- Joins a servo's crank to a lever on a leg's hip, so that both turn together through ±35°.
- Two parallel 8 mm pins, 71 mm apart; both turn in the link. Each runs in a flanged plastic bush: 10 mm outside, 15 mm flange, 4 mm long with its 1 mm flange.
- Crank and lever both have a throw of 36 mm, and stand square to the line of the pins at mid-travel.
- At one end of travel a corner of the leg's frame reaches 5 mm past the line between the pins, 21 mm from the hip's pin.
- The servo stalls at 7.3 N m.
- Six a year, indoors, no lubrication.

A straight link would hit the leg's frame, so this one is an arc, bowed 14 mm to the free side. With a 9 mm wide bar, about 2 mm remains at the corner.

The bow costs strength, and that sets the section. At 35° the lever is 36 x cos 35° = 29.5 mm, so a stalled servo puts 247 N in the link. At mid-span that bends it with 247 x 14 = 3460 N mm. A bar of 9 x 3 mm sees 84 MPa from this and 9 MPa from the pull, well inside what 6061-T6 bears.

The eyes are 15 mm across, the size of the bush's flange. The plate is laser-cut, and the two 10 mm holes are then reamed for the press fit and chamfered so that the bushes start straight.

The part in build123d (millimetres):

```python
"""Swing link. Bowed to the free side, clear of the corner of the leg's frame."""

from build123d import *

PLATE = 3.04
LEAD_IN = 0.3
BUSH = 10
BUSH_FLANGE = 15
SWING_OFFSET = 71
SWING_BOW = 14


def holes(d, spots):
    with BuildSketch() as round_holes:
        with Locations(*spots):
            Circle(d / 2)
    return round_holes.sketch


def rims(piece, d):
    """The edges of a piece's holes of this diameter."""
    return [edge for edge in piece.edges().filter_by(GeomType.CIRCLE) if edge.is_closed and abs(2 * edge.radius - d) < 0.001]


def bowed_bar(length, bow, wide, eye, blend):
    """A bar along x with an eye at each end, bowed toward -y."""
    with BuildSketch() as bar:
        SlotArc(Edge.make_three_point_arc((0, 0), (length / 2, -bow), (length, 0)), wide)
        with Locations((0, 0), (length, 0)):
            Circle(eye)
        fillet([v for v in bar.vertices() if 0.01 < v.X < length - 0.01 and abs(v.Y) > 0.01], blend)
    return bar.sketch


with BuildPart() as link:
    with BuildSketch():
        add(bowed_bar(SWING_OFFSET, SWING_BOW, 9, BUSH_FLANGE / 2, 4))
        add(holes(BUSH, [(0, 0), (SWING_OFFSET, 0)]), mode=Mode.SUBTRACT)
    extrude(amount=PLATE)
    chamfer(rims(link, BUSH), LEAD_IN)

result = link.part
```
